A driverless truck charges through two contacts in its white side cover, and a removable plate carries them. Dimensions are from the plate's centre, u along the truck and v up.

- The cover is 2 mm thick and has an opening of 244 × 284 mm with 4 mm corners. The plate shall lie flush in it.
- A frame lies directly behind, with M6 threads at u ±106, v ±124. It is open behind the contacts and the sensor, over u ±85 and from v −135 to 75.
- An insulating block, 162 × 104 mm, is centred at v −5 on the outer face. It has M5 threads at u ±70 and 30 mm above and below its centre.
- Live bolt heads project from the block's back, within 47 mm sideways and 32 mm up and down of its centre. Keep 8 mm of air around them.
- A dock sensor with an M18 neck sits at v −99.

The contacts carry 100 A at 29 V, indoors. We need 150 a year.

To lie flush, the plate must match the cover's 2 mm. I use the same kind of thin sheet, DC01 steel, laser-cut flat and powder coated white. At 242 × 282 mm it leaves a 1 mm gap all round.

The live bolts decide the middle. A 116 × 84 mm window, centred on the block, keeps the steel at least 10 mm from every head. The block is larger than the window, by 23 mm at each side and 10 mm above and below, so it covers the opening and still has a seat.

Four 5.5 mm holes take the block's screws from behind, and an 18.5 mm hole takes the sensor's neck. With both mounted, the plate can be wired on the bench.

Four screws in 6.6 mm holes then fix it to the frame. A fitter can take out contacts and sensor together without removing the cover.

The model, in CadQuery:

```python
"""Charging plate. About its middle, outer face on z = 0."""

import cadquery as cq

CLEAR = {3: 3.4, 4: 4.5, 5: 5.5, 6: 6.6, 8: 9, 10: 11, 12: 13.5, 16: 17.5, 20: 22}  # ISO 273 medium

COVER_T = 2
CHARGE_AT, CHARGE_PLATE, CHARGE_SCREWS = (620, 485), (242, 282), (212, 248)
BLOCK_Z = 480
BLOCK = (162, 104, 12)
DOCK_SENSOR_Z = 386

up = BLOCK_Z - CHARGE_AT[1]

window = (
    cq.Workplane("XY")
    .center(0, up)
    .rect(116, 84)
    .extrude(-COVER_T)
    .edges("|Z")
    .fillet(6)
)

plate = (
    cq.Workplane("XY")
    .rect(*CHARGE_PLATE)
    .extrude(-COVER_T)
    .edges("|Z")
    .fillet(3)
    .cut(window)
    .rarray(*CHARGE_SCREWS, 2, 2)
    .hole(CLEAR[6])
    .pushPoints([(0, DOCK_SENSOR_Z - CHARGE_AT[1])])
    .hole(18.5)
    .center(0, up)
    .rarray(BLOCK[0] - 22, 60, 2, 2)
    .hole(CLEAR[5])
)

result = plate
```
